- Job: houses the plug connections and the encoder battery board in the pedestal of an industrial robot. 300 a year.
- Datum: on the pedestal's foot, below the middle of the box's front wall; x rearward, y to the far side, z up.
- Foot: four M5 screws from below at x 25 and 95, y ±40.
- Connector panel, 132 × 139 mm, closes the rear at x = 120; M4 screws at y ±55.5, z 10 and 130. It needs a flat land for a foam gasket. Two strips, 95 × 10.5 × 1.5 mm, are made apart and welded to floor and roof, flush with the rear, at z 1.5 to 12 and 128 to 138.5.
- Conduit elbow on the far wall at x 72, z 90: 40 mm hole, M5 screws on 54 × 40.
- Earth stud M5 on the far wall at x 54, z 32.
- Battery board inside the front wall, on posts at y −0.5 and 52.5, z 22.5 and 117.5. Its screws are driven from the rear.
- The cells are changed from the front; a 110 × 70 lid has M4 screws at y −4 and 56, z 11 and 111.
- Room: 180 wide, 225 high. Dust and chips outside.

The box carries little load but must close tightly and take threads on four faces, so I fold it from 1.5 mm DC01. One cross-shaped blank is laser-cut with every hole in it. Roof, floor and both sides fold up from the front wall, which leaves the rear open for the panel.

The sides end in 17 mm inward lips, which carry the panel's screws and two edges of its gasket land. The strips welded in between the lips give the other two; without them the panel would not seal at roof and floor. The sides stop 0.5 mm short of roof and floor, and the corners are relieved, so that the bends do not collide and the seams can be welded shut.

Sheet this thin holds no useful thread. The screw holes are therefore cut for clinch nuts, 5.4 mm for M4 and 6.4 mm for M5.

A 46 × 66 mm window in the front wall gives access to the cells. One lip would cover the board's outer screws at y = 52.5, so it has two 10 mm notches for the driver. Outside, the box is 130 × 140 × 120 mm.

The model, in CadQuery:

```python
"""Connector box. The origin is in the middle of the front wall's outer face, 70 mm above the brief's datum."""

import cadquery as cq

CLINCH = {4: (5.4, 7.9), 5: (6.4, 8.7)}  # shank and body of the self-clinching nuts


def under(z, x=0, y=0):
    return cq.Plane((x, y, z), (1, 0, 0), (0, 0, -1))


def far(y, x=0, z=0):
    return cq.Plane((x, y, z), (1, 0, 0), (0, 1, 0))


def rear(x, y=0, z=0):
    return cq.Plane((x, y, z), (0, 1, 0), (1, 0, 0))


def front(x, y=0, z=0):
    return cq.Plane((x, y, z), (0, -1, 0), (-1, 0, 0))


def corners(width, height, x=0, y=0):
    return [(x + i * width / 2, y + j * height / 2) for i, j in ((1, 1), (-1, 1), (-1, -1), (1, -1))]


ENTRY_HOLE, ENTRY_SPOTS = 40, corners(54, 40)  # for conduit NW 29, past axis 1
LID_SCREWS = corners(100, 60)
BOX_L = 120
BOX_W = 130
BOX_H = 140
SHEET = 1.5
BEND_R = 1.5
LIP = 17
BOX_GAP = 0.5  # between the sides and the roof or floor; these seams and the reliefs are welded shut and dressed, and the beads not drawn
BOX_FEET = corners(70, 80, 60)
BOX_ENTRY, EARTH_STUD = (72, 20), (54, -38)  # x and z on the far wall
PANEL_SCREWS = corners(111, 120)
BOARD_W = 62
BOARD_H = 104
BOARD_Y = 26
HATCH, HATCH_Z, LID_Z = (46, 66), -15, -9  # the cells face the front wall, and are changed through the pedestal's window
BOARD_SCREWS = corners(BOARD_W - 9, BOARD_H - 9)
BOX_WALL = far(BOX_W / 2, *BOX_ENTRY)
BOX_LID = cq.Plane((0, BOARD_Y, LID_Z), (0, 0, 1), (-1, 0, 0))
BOX_CUTS = [
    (under(-BOX_H / 2), BOX_FEET, CLINCH[5][0]),
    (BOX_WALL, ENTRY_SPOTS, CLINCH[5][0]),
    (BOX_WALL, [(0, 0)], ENTRY_HOLE),
    (far(BOX_W / 2, *EARTH_STUD), [(0, 0)], 5),
    (rear(BOX_L), PANEL_SCREWS, CLINCH[4][0]),
    (front(0, BOARD_Y), BOARD_SCREWS, 4.2),
    (BOX_LID, LID_SCREWS, CLINCH[4][0]),
    (rear(BOX_L, BOARD_Y - 2), BOARD_SCREWS[::3], 10),  # notches for the driver of the board's screws
]

y, z, bend = BOX_W / 2, BOX_H / 2, SHEET + BEND_R
low_x = (False, True, True)  # boxes that start at x = 0

# front wall and sides, with lips at the rear
sides_h = BOX_H - 2 * (SHEET + BOX_GAP)
sides_inside = (
    cq.Workplane("XY", origin=(SHEET, 0, 0))
    .box(BOX_L - 2 * SHEET, BOX_W - 2 * SHEET, sides_h, centered=low_x)
    .edges("|Z").fillet(BEND_R)
)
sides = (
    cq.Workplane("XY")
    .box(BOX_L, BOX_W, sides_h, centered=low_x)
    .edges("|Z").fillet(bend)
    .cut(sides_inside)
    .cut(cq.Workplane("XY", origin=(BOX_L, 0, 0)).box(4 * SHEET, BOX_W - 2 * LIP, sides_h))
)
# corner reliefs
sides = sides.cut(
    cq.Workplane("XZ").pushPoints([(0, z), (0, -z)]).rect(2 * bend + 1, 2 * bend).extrude(y, both=True)
)

# front wall, roof and floor
box_inside = (
    cq.Workplane("XY", origin=(SHEET, 0, 0))
    .box(BOX_L, BOX_W, BOX_H - 2 * SHEET, centered=low_x)
    .edges("|Y and <X").fillet(BEND_R)
)
box = (
    cq.Workplane("XY")
    .box(BOX_L, BOX_W, BOX_H, centered=low_x)
    .edges("|Y and <X").fillet(bend)
    .cut(box_inside)
    .cut(cq.Workplane("XY").pushPoints([(0, y), (0, -y)]).rect(2 * bend + 1, 2 * bend).extrude(z, both=True))
    .union(sides)
)

hatch = (
    cq.Workplane("XY", origin=(0, BOARD_Y, HATCH_Z))
    .box(4 * SHEET, *HATCH)
    .edges("|X").fillet(6)
)
box = box.cut(hatch)

for face, spots, d in BOX_CUTS:
    box = box.cut(cq.Workplane(face).pushPoints(spots).circle(d / 2).extrude(-2 * SHEET))

result = box
```
